- Closes the underside of a quadcopter's folding arm, holds its lamp, and gives the arm its two resting positions.
- Datum, mm: the arm's pivot axis; y along the arm, x to the right seen from above, z from the ground; the arm's lower edge is z 47.0.
- Arm: inside 16.5 wide at the pivot, from x −8.55 to 8.0, and 12.2 at y 41, centred; its end behind the pivot is round, radius 8.1. Its screw bosses end at z 49.7, at (0, 13) and (−3.3, 34.2). The screws are 1.7 × 5, with heads 3.2 across and 1.4 high. A leg plate of radius 10.1 round y 47.5 closes the rest.
- Pivot post: 6.3 to 6.4 across.
- Fixed bracket below: floor at z 44.3; beyond a radius of 8.3 its walls and pads rise as high as z 46.8. Its plunger, 4.2 wide with a 1.2 mm nose radius, z 44.35 to 46.8, presses toward the axis with 18 N and can retreat 1.6.
- Rests 126° apart: open, the plunger lies toward −y; folded, 126° anticlockwise from there, seen from above. The arm must stay pressed on its stop despite up to 0.5 of play.
- Motor torque to resist: 0.013 N m.
- Lamp board 6 × 11 × 0.8 at y 23.5, underside z 49.4, with a lens below it: 3.6 × 8.6 from z 47.0 to 48.2, 6 × 11 from there to the board.
- Two per craft, 100,000 a year.

A flat ABS moulding does all three jobs, since cam, lamp frame and screw seats all draw along z. The plate is 1.2 mm thick and fits inside the arm's walls.

The cam stands below the plate to z 44.5, 0.2 mm clear of the bracket's floor. It has a 7.6 mm radius and two V-notches with 35° flanks. At about 6 mm radius the plunger gives 18 × tan 35° × 6 = 0.08 N m before friction, six times the motor's torque. Each notch lies 0.6 mm past its stop. That exceeds the 0.5 mm of play, so the plunger never reaches the bottom and keeps pressing the arm home. Rounded crests let it ride out when the arm is folded by hand. The cam is cored between the notches to keep its section even.

A 6.2 × 11.2 mm frame holds the lamp board over a window for the lens. The screw heads sink into the underside, so they stay clear of the bracket.

CAD program (FreeCAD, mm):

```python
"""Arm cover B. It is drawn with x to the left, and the last step mirrors it to the datum."""

import math
import FreeCAD as App
import Part
from FreeCAD import Vector

WALL = 1.2
DRAFT = 1.0
GAP, LEAD_IN = 0.1, 0.3
CLEAR = 1.9
HEAD_HOLE = 3.5
TUBE = 5.8
FOLD = 126.0
JOURNAL = 6.4
CAM_R = 7.6
CAM_LOW = 44.5
NOTCH_R = 5.65
NOTCH_PAST = 0.6
FLANK = 35.0
CREST_R = 1.5
ARM = 47.5
ARM_LOW = 47.0
ARM_TOP = 55.2
EYE_R = 9.3
STOP_X = 10.1
WRIST_X = 7.3
WRIST_Y = 41.0
CUP_R = 11.5
COVER_SCREWS, SEAT_Z = [(0.0, 13.0), (3.3, 34.2)], 49.7
ARM_LAMP_Y, ARM_LAMP, ARM_LAMP_WINDOW, ARM_LAMP_Z, SMALL_BOARD = 23.5, (6.0, 11.0), (3.6, 8.6), 49.4, 0.8


def lean(height, angle=DRAFT):
    return height * math.tan(math.radians(angle))


def polar(radius, angle):
    a = math.radians(angle)
    return Vector(radius * math.cos(a), radius * math.sin(a), 0)


def prism(points, low, high):
    corners = [Vector(x, y, low) for x, y in points]
    face = Part.Face(Part.makePolygon(corners + corners[:1]))
    return face.extrude(Vector(0, 0, high - low))


def upright(shape):
    return [e for e in shape.Edges if e.BoundBox.ZLength > 0.1]


def centred(w, h, radius, at, low, high):
    box = Part.makeBox(w, h, high - low, Vector(at[0] - w / 2, at[1] - h / 2, low))
    return box.makeFillet(radius, upright(box))


def cylinders(spots, low, high, d):
    return [Part.makeCylinder(d / 2, high - low, Vector(x, y, low)) for x, y in spots]


def mouth(at, d):
    """Lead-in chamfer on a hole of d that opens at a height, and runs up from it."""
    return Part.makeCone(d / 2 + LEAD_IN, d / 2 - GAP, LEAD_IN + GAP, Vector(0, 0, at))


def sunk_screws(spots, low, seat):
    """Counterbores that sink screw heads into a cover's underside."""
    root, tip = low - 1, seat - WALL
    return [Part.makeCone(HEAD_HOLE / 2 + lean(tip - root), HEAD_HOLE / 2, tip - root, Vector(x, y, root))
            for x, y in spots]


def beam_plan(inset):
    return [(STOP_X - inset - 0.35, 0), (WRIST_X - inset, WRIST_Y), (inset - WRIST_X, WRIST_Y), (inset + GAP - EYE_R, 0)]


def arc_slot(radius, start, span, width, low, high):
    end, half = start + span, width / 2
    inner, outer = radius - half, radius + half
    a, b = polar(outer, start), polar(outer, end)
    c, d = polar(inner, end), polar(inner, start)
    arcs = [
        Part.Arc(a, polar(outer, start + span / 2), b),
        Part.Arc(b, polar(radius, end) + polar(half, end + 90), c),
        Part.Arc(c, polar(inner, start + span / 2), d),
        Part.Arc(d, polar(radius, start) + polar(half, start - 90), a),
    ]
    face = Part.Face(Part.Wire([arc.toShape() for arc in arcs]))
    face.translate(Vector(0, 0, low))
    return face.extrude(Vector(0, 0, high - low))


def make_cam(low, high):
    """The detent's cam: a notch for the open arm and one for the folded arm, each a little past its stop, cored out between them."""
    rise = 4 * math.tan(math.radians(FLANK))
    cam = Part.makeCylinder(CAM_R, high - low, Vector(0, 0, low))
    for angle, past in ((270, NOTCH_PAST), (270 - FOLD, -NOTCH_PAST)):
        notch = prism([(NOTCH_R, past), (NOTCH_R + rise, past - 4), (NOTCH_R + rise, past + 4)], low, high)
        notch.rotate(Vector(0, 0, 0), Vector(0, 0, 1), angle)
        cam = cam.cut(notch)
    crests = [e for e in upright(cam)
              if math.hypot(e.CenterOfMass.x, e.CenterOfMass.y) > CAM_R - GAP and e.CenterOfMass.x < CAM_R - GAP]
    cam = cam.makeFillet(CREST_R, crests)
    for start, span in ((270 - FOLD, FOLD), (270, 360 - FOLD)):
        cam = cam.cut(arc_slot(CAM_R - 2.1, start + 40, span - 80, 2.0, low, high))
    return cam


def arm_cover():
    top, inset = ARM_LOW + WALL, WALL + 1.5 * GAP
    at, (w, l) = (0, ARM_LAMP_Y), ARM_LAMP

    cover = prism(beam_plan(inset), ARM_LOW, top)
    cover = cover.multiFuse(
        cylinders([(0, 0)], ARM_LOW, top, 2 * (EYE_R - inset))
        + [make_cam(CAM_LOW, ARM_LOW)]
        + cylinders(COVER_SCREWS, top, SEAT_Z, TUBE - 0.2)
        + [centred(w + 0.2 + 2 * WALL, l + 0.2 + 2 * WALL, 1.7, at, top, ARM_LAMP_Z + SMALL_BOARD - 0.2)]
    ).removeSplitter()

    cuts = cylinders([(0, ARM)], ARM_LOW, top, 2 * (CUP_R - WALL))
    cuts += cylinders([(0, 0)], CAM_LOW, top, JOURNAL + 0.25)
    cuts.append(mouth(CAM_LOW, JOURNAL + 0.25))
    cuts += sunk_screws(COVER_SCREWS, ARM_LOW, SEAT_Z)
    cuts += cylinders(COVER_SCREWS, ARM_LOW, SEAT_Z, CLEAR)
    cuts.append(centred(w + 0.2, l + 0.2, 0.5, at, top, ARM_TOP))
    cuts.append(centred(ARM_LAMP_WINDOW[0] + 0.2, ARM_LAMP_WINDOW[1] + 0.2, 1.1, at, ARM_LOW, top))
    for tool in cuts:
        cover = cover.cut(tool)
    return cover.removeSplitter()


part = arm_cover()

result = part.mirror(Vector(0, 0, 0), Vector(1, 0, 0))
Part.show(result)
```
